A control cable runs down the outside of an artificial forearm through a wound steel housing, 3.5 mm in outside diameter and 60 mm long. Please design the piece that fixes this housing to the arm.

Two posts, 6 mm in diameter and tapped M3, stand on the forearm. Their flat ends lie in one plane, 12.5 mm apart on a line parallel to the housing. The housing's axis runs 6 mm to one side of that line and 2.95 mm above the post ends. M3 button-head screws, 5.7 mm across the head, are available.

The cable works at up to 280 N. It drags on the housing and leans on its mouths where it changes direction, so the housing must neither slide nor swing. Sleeves rub past it, and it gets wet. 200 a year.

One strip of 1.2 mm stainless 304 does the job: cut flat, one leg curled, then tumbled so that no edge catches a sleeve. It needs no coating against rain or sweat.

The tab lies flat on both posts. It has two 3.2 mm holes 12.5 mm apart, each in an eye of 4 mm radius. Two screws in line with the housing stop the tab from swinging, which a single screw would hold only by friction.

The leg is 10 mm wide and curls through 295° to a 3.5 mm bore, the housing's own diameter, so it can be crimped tight. Rolled up from the tab's face, the bore's centre comes 1.2 + 1.75 = 2.95 mm above the posts, exactly where the housing runs, with no extra bend. The leg lies beside one eye only, so the other eye stands clear of the curl.

The part in FreeCAD (millimetres):

```python
"""Housing retainer."""

import math
import FreeCAD as App
import Part
from FreeCAD import Vector

HOUSING_D = 3.5
RETAINER_AT = (-45, -6, 187)
RETAINER_T = 1.2
RETAINER_L = 10
RETAINER_CURL = 295
RETAINER_EYE_R = 4
RETAINER_EYES = (-6.5, 6)  # two screws along the housing keep it from turning
RETAINER_HOLE = 3.2

RETAINER_EYE_Y = -RETAINER_AT[1]


def retainer_tab():
    left, right = RETAINER_EYES
    low, high = RETAINER_EYE_Y - RETAINER_EYE_R, RETAINER_EYE_Y + RETAINER_EYE_R
    bend = RETAINER_EYE_R * math.sqrt(0.5)
    side = Vector(right + RETAINER_EYE_R, RETAINER_EYE_Y, 0)
    outline = Part.Wire([
        Part.LineSegment(Vector(0, 0, 0), Vector(RETAINER_L, 0, 0)).toShape(),
        Part.LineSegment(Vector(RETAINER_L, 0, 0), side).toShape(),
        Part.Arc(side, Vector(right + bend, RETAINER_EYE_Y + bend, 0), Vector(right, high, 0)).toShape(),
        Part.LineSegment(Vector(right, high, 0), Vector(left, high, 0)).toShape(),
        Part.Arc(Vector(left, high, 0), Vector(left - RETAINER_EYE_R, RETAINER_EYE_Y, 0), Vector(left, low, 0)).toShape(),
        Part.LineSegment(Vector(left, low, 0), Vector(0, low, 0)).toShape(),
        Part.LineSegment(Vector(0, low, 0), Vector(0, 0, 0)).toShape(),
    ])
    tab = Part.Face(outline).extrude(Vector(0, 0, RETAINER_T))
    for x in RETAINER_EYES:
        tab = tab.cut(Part.makeCylinder(RETAINER_HOLE / 2, RETAINER_T + 2, Vector(x, RETAINER_EYE_Y, -1)))
    return tab


def retainer_curl():
    """The strip bent around the housing, from the edge of the tab."""
    inner = HOUSING_D / 2
    outer = inner + RETAINER_T

    def at(radius, turn):
        angle = math.radians(-90 - turn)
        return Vector(0, radius * math.cos(angle), outer + radius * math.sin(angle))

    a, b = ([at(radius, RETAINER_CURL * k / 2) for k in range(3)] for radius in (outer, inner))
    profile = Part.Wire([
        Part.Arc(*a).toShape(),
        Part.LineSegment(a[2], b[2]).toShape(),
        Part.Arc(*b[::-1]).toShape(),
        Part.LineSegment(b[0], a[0]).toShape(),
    ])
    return Part.Face(profile).extrude(Vector(RETAINER_L, 0, 0))


result = retainer_tab().fuse(retainer_curl()).removeSplitter()
Part.show(result)
```
